- Job: hold two frame rails square where they meet at an outer corner of a walking carrier. One plate lies above the corner and one below.
- Datum: the crossing of the two rails' centre lines.
- Both rails are 30 mm wide and flush. One runs past the corner; the other butts against its side, 15 mm from the datum.
- Each rail has an 8.2 mm slot along its centre line, which takes sprung M5 nuts anywhere along it. Their thread lies 0.8 to 7.8 mm below the rail's face.
- Nothing may stand out beyond the rails' outer sides.
- A 450 N sideways push on the frame is shared by the two plates of a corner.
- Dust, grit and dry weather; 240 needed a year.

Squareness comes from spreading the screws along each rail, so the plate is an L with two screws per arm, 30 and 58 mm from the corner's centre. The first stands 15 mm past the butt joint, and the 28 mm between the two resists turning. Each arm reaches 73 mm, 15 mm past the last hole's centre, which leaves 12.25 mm of metal beyond the hole.

The arms are 30 mm wide, as wide as the rails, so nothing stands out. All corners are rounded to 1.5 mm.

The plate is laser-cut from 3 mm 6061-T6, tumbled and anodised. It is flat and has no handed features, so the same piece turns over for the underside. An M5 x 10 screw passes 7 mm below the plate and catches 6 mm of the nut's thread. The 5.5 mm holes leave room to square the frame before tightening.

CAD program (FreeCAD, mm):

```python
"""Corner plate."""

import FreeCAD as App
import Part
from FreeCAD import Vector

RAIL = 30
JOINER, JOINER_T, JOINER_HOLES = 88, 3, (30, 58)
CORNER_HOLES = [p for d in JOINER_HOLES for p in ((d, 0), (0, d))]
CLEAR = {3: 3.4, 4: 4.5, 5: 5.5, 8: 8.5}
bar_from = -RAIL / 2
holes = CORNER_HOLES

part = Part.makeBox(JOINER, RAIL, JOINER_T, Vector(bar_from, -RAIL / 2, 0))
part = part.fuse(Part.makeBox(RAIL, JOINER, JOINER_T, Vector(-RAIL / 2, -RAIL / 2, 0)))
part = part.removeSplitter()
part = part.makeFillet(1.5, [e for e in part.Edges if e.BoundBox.ZLength > JOINER_T / 2])
part = part.cut([Part.makeCylinder(CLEAR[5] / 2, JOINER_T + 2, Vector(x, y, -1)) for x, y in holes])

result = part
Part.show(result)
```
